An ultrasonic sensor on a classroom robot needs a housing that also fits building-block holes; 3,000 a year. From the centre of its back face, y up and z forward, it holds a 45 x 18 x 1.6 mm board with 2.5 mm holes at (0, ±6) for 2.2 x 6.5 mm tapping screws, free 2.7 mm holes at (±4.6, ±6.5), two cans 16 mm in diameter and 10 high at x = ±13, and two plugs leaving backward within x = ±8, y = ±2.9. A 1.5 mm front panel snaps in round the cans; two 4.6 mm pegs, 5.7 mm long, enter from behind at (±8, -15.3), with screws and 6 mm washers from the front; decks lie 17.7 mm above and 22.2 below; and a hand may lift the 0.6 kg car by it.

ABS suits the snap-in panel, and a mould pays for so many small features. The case is 52.8 x 23.2 x 16.5 mm with walls of about 1.5 mm at the mouth.

Two posts hold the board 5.5 mm above the back face, so the cans end 0.6 mm proud of the mouth and nothing shades the sound.

Two latches on the long walls keep the panel. Four slim posts pass through the board's free holes and carry the panel's middle; standing on the back wall, they leave the long walls free to spring. Ribs carry the panel's ends. Openings in the back wall let the mould's steel form the latches' undersides without slides.

The lug below has three 4.8 mm holes at 8 mm pitch, the building-block pattern. It is 6 mm thick, 0.3 more than the pegs, so the washers clamp it. A 17.6 x 7 mm window admits both plugs.

CAD program (FreeCAD, mm):

```python
"""Ranger case."""

import math
import FreeCAD as App
import Part
from FreeCAD import Vector

DRAFT, CORE_DRAFT = 0.75, 0.55  # moulded walls; moulded holes and shafts, degrees
SMALL_PILOT = 1.75
GRID = 8
TRAY_POST_D = 4.4
RANGER_L = 52.8
RANGER_H = 23.2
RANGER_D = 16.5
RANGER_R = 3
RANGER_WALL = 1.5
RANGER_ROOM = (49.4, 19.8, 1.4)  # at the mouth: length, height, corner
LATCH_W, LATCH_BARB, LATCH_PROUD, LATCH_LAND = 6.5, 0.8, 0.4, 0.2
PANEL_T, PANEL_PLAY, PANEL_TOP = 1.5, 0.25, RANGER_D - 0.9
PANEL_POST_PITCH = (9.2, 13)
PANEL_POST_D = 2.3
RIB, PANEL_RIB_PITCH, PLUG_WINDOW = (2.4, 1.3), 11, (17.6, 7)
BEAM_W, BEAM_T, BEAM_HOLE = 7.4, 6, 4.8  # building-block beam, holes on the 8 mm grid
BEAM_RING, BEAM_WINDOW = 6.8, (3, 5.2)
BEAM_Y = -RANGER_H / 2 - BEAM_W / 2
RANGER_BOARD_Z = 5.5
RANGER_HOLES = [(0, 6), (0, -6)]
UP, DOWN = Vector(0, 0, 1), Vector(0, 0, -1)
SIDES = (1, -1)  # signs for mirrored pairs: +x and -x, or the upper and lower long walls


def corners(pitches, y=0):
    return [(a * pitches[0] / 2, y + b * pitches[1] / 2) for b in SIDES for a in SIDES]


def lean(height, degrees=DRAFT):
    return height * math.tan(math.radians(degrees))


def cored_hole(diameter, depth, start, direction=UP):
    """The core of a moulded hole. It narrows with depth and has its diameter halfway."""
    slope = lean(depth / 2, CORE_DRAFT)
    return Part.makeCone(diameter / 2 + slope, diameter / 2 - slope, depth, start, direction)


PANEL_POSTS = corners(PANEL_POST_PITCH)


def rectangle(length, width, x, y, z):
    """The outline of a rectangle around a centre."""
    a, b = length / 2, width / 2
    return Part.makePolygon([
        Vector(x - a, y - b, z),
        Vector(x + a, y - b, z),
        Vector(x + a, y + b, z),
        Vector(x - a, y + b, z),
        Vector(x - a, y - b, z),
    ])


def rounded(length, width, radius, z=0):
    """The outline of a rounded rectangle."""
    x, y, r = length / 2, width / 2, radius
    k = r * (1 - math.sqrt(0.5))
    parts = [
        Part.LineSegment(Vector(r - x, -y, z), Vector(x - r, -y, z)),
        Part.Arc(Vector(x - r, -y, z), Vector(x - k, k - y, z), Vector(x, r - y, z)),
        Part.LineSegment(Vector(x, r - y, z), Vector(x, y - r, z)),
        Part.Arc(Vector(x, y - r, z), Vector(x - k, y - k, z), Vector(x - r, y, z)),
        Part.LineSegment(Vector(x - r, y, z), Vector(r - x, y, z)),
        Part.Arc(Vector(r - x, y, z), Vector(k - x, y - k, z), Vector(-x, y - r, z)),
        Part.LineSegment(Vector(-x, y - r, z), Vector(-x, r - y, z)),
        Part.Arc(Vector(-x, r - y, z), Vector(k - x, k - y, z), Vector(r - x, -y, z)),
    ]
    return Part.Wire([p.toShape() for p in parts])


def slot(radius, z):
    """The outline of the beam's rounded ends and long sides."""
    low, high = BEAM_Y - radius, BEAM_Y + radius
    parts = [
        Part.LineSegment(Vector(-GRID, low, z), Vector(GRID, low, z)),
        Part.Arc(Vector(GRID, low, z), Vector(GRID + radius, BEAM_Y, z), Vector(GRID, high, z)),
        Part.LineSegment(Vector(GRID, high, z), Vector(-GRID, high, z)),
        Part.Arc(Vector(-GRID, high, z), Vector(-GRID - radius, BEAM_Y, z), Vector(-GRID, low, z)),
    ]
    return Part.Wire([p.toShape() for p in parts])


def loft(bottom, top):
    return Part.makeLoft([bottom, top], True, True)


def tub(length, width, radius, high, low=0):
    """A rounded block that narrows toward -z by the draft."""
    inset = lean(high - low)
    return loft(
        rounded(length - 2 * inset, width - 2 * inset, radius - inset, low),
        rounded(length, width, radius, high),
    )


def latch_windows():
    """The steel that forms the latches' undersides passes through the back wall."""
    edge = RANGER_ROOM[1] / 2
    return [
        loft(
            rectangle(LATCH_W + 1.4, 1.2 + 2 * lean(PANEL_TOP), 0, side * (edge - 0.6), 0),
            rectangle(LATCH_W, 0.8, 0, side * (edge - 0.4), PANEL_TOP),
        )
        for side in SIDES
    ]


edge, seat_h = RANGER_ROOM[1] / 2, PANEL_TOP - PANEL_T - PANEL_PLAY - RANGER_WALL

inset = lean(RANGER_D)
case = loft(
    rounded(RANGER_L, RANGER_H, RANGER_R),
    rounded(RANGER_L - 2 * inset, RANGER_H - 2 * inset, RANGER_R - inset, RANGER_D),
)
case = case.cut(tub(*RANGER_ROOM, RANGER_D, RANGER_WALL))

inset = lean(BEAM_T)
root_l, root_w, root_y = 2 * GRID + BEAM_W - 1.5, BEAM_W / 2 + 0.6, BEAM_Y + BEAM_W / 4 + 0.3
beam = loft(slot(BEAM_W / 2, 0), slot(BEAM_W / 2 - inset, BEAM_T))
beam = beam.fuse(loft(
    rectangle(root_l, root_w, 0, root_y, 0),
    rectangle(root_l - 2 * inset, root_w - 2 * inset, 0, root_y, BEAM_T),
)).removeSplitter()
case = case.fuse(beam).removeSplitter()
beam_holes = [Vector(x, BEAM_Y, 0) for x in (-GRID, 0, GRID)]
case = case.cut([cored_hole(BEAM_HOLE, BEAM_T, spot) for spot in beam_holes])

# windows between the beam's three rings
inset = lean(BEAM_T, CORE_DRAFT)
rings = [  # turned to keep their seams out of the windows
    Part.makeCone(BEAM_RING / 2 + inset, BEAM_RING / 2, BEAM_T, spot).rotated(spot, UP, 90)
    for spot in beam_holes
]
for side in SIDES:
    window = loft(
        rectangle(BEAM_WINDOW[0] - 2 * inset, BEAM_WINDOW[1] - 2 * inset, side * GRID / 2, BEAM_Y, 0),
        rectangle(*BEAM_WINDOW, side * GRID / 2, BEAM_Y, BEAM_T),
    )
    case = case.cut(window.cut(rings))

posts = [
    Part.makeCone(TRAY_POST_D / 2, TRAY_POST_D / 2 - lean(RANGER_BOARD_Z), RANGER_BOARD_Z, Vector(x, y, 0))
    for x, y in RANGER_HOLES
]
case = case.fuse(posts).removeSplitter()
case = case.cut([cored_hole(SMALL_PILOT, RANGER_BOARD_Z, Vector(x, y, RANGER_BOARD_Z), DOWN) for x, y in RANGER_HOLES])

# posts carry the face panel's middle, clear of the walls that spring
supports = []
for x, y in PANEL_POSTS:
    post = Part.makeCone(PANEL_POST_D / 2, PANEL_POST_D / 2 - lean(seat_h, CORE_DRAFT), seat_h, Vector(x, y, RANGER_WALL))
    supports.append(post.makeChamfer(0.3, [e for e in post.Edges if e.CenterOfMass.z > seat_h]))

# ribs carry its ends
inset = lean(seat_h, CORE_DRAFT)
for x, y in corners((RANGER_ROOM[0] - 1, PANEL_RIB_PITCH)):
    supports.append(loft(
        rectangle(*RIB, x, y, RANGER_WALL),
        rectangle(RIB[0] - 2 * inset, RIB[1] - 2 * inset, x, y, RANGER_WALL + seat_h),
    ))
case = case.fuse(supports).removeSplitter()

# latches; their ramps open wider than the room, so that the panel's edge always lands on them
top = RANGER_D + LATCH_PROUD
latch = (edge - LATCH_BARB, PANEL_TOP), (edge + 1, PANEL_TOP), (edge + 0.9, top), (edge + 0.1, top), (edge - LATCH_BARB, PANEL_TOP + LATCH_LAND)
half = LATCH_W / 2 - 0.1
latches = []
for side in SIDES:
    points = [Vector(-half, side * y, z) for y, z in latch]
    latches.append(Part.Face(Part.makePolygon(points + points[:1])).extrude(Vector(2 * half, 0, 0)))
case = case.fuse(latches).removeSplitter()
case = case.cut(latch_windows())

# way in for the two plugs
case = case.cut(Part.Face(rounded(*PLUG_WINDOW, 0.5)).extrude(Vector(0, 0, RANGER_WALL)))

result = case.removeSplitter()
Part.show(result)
```
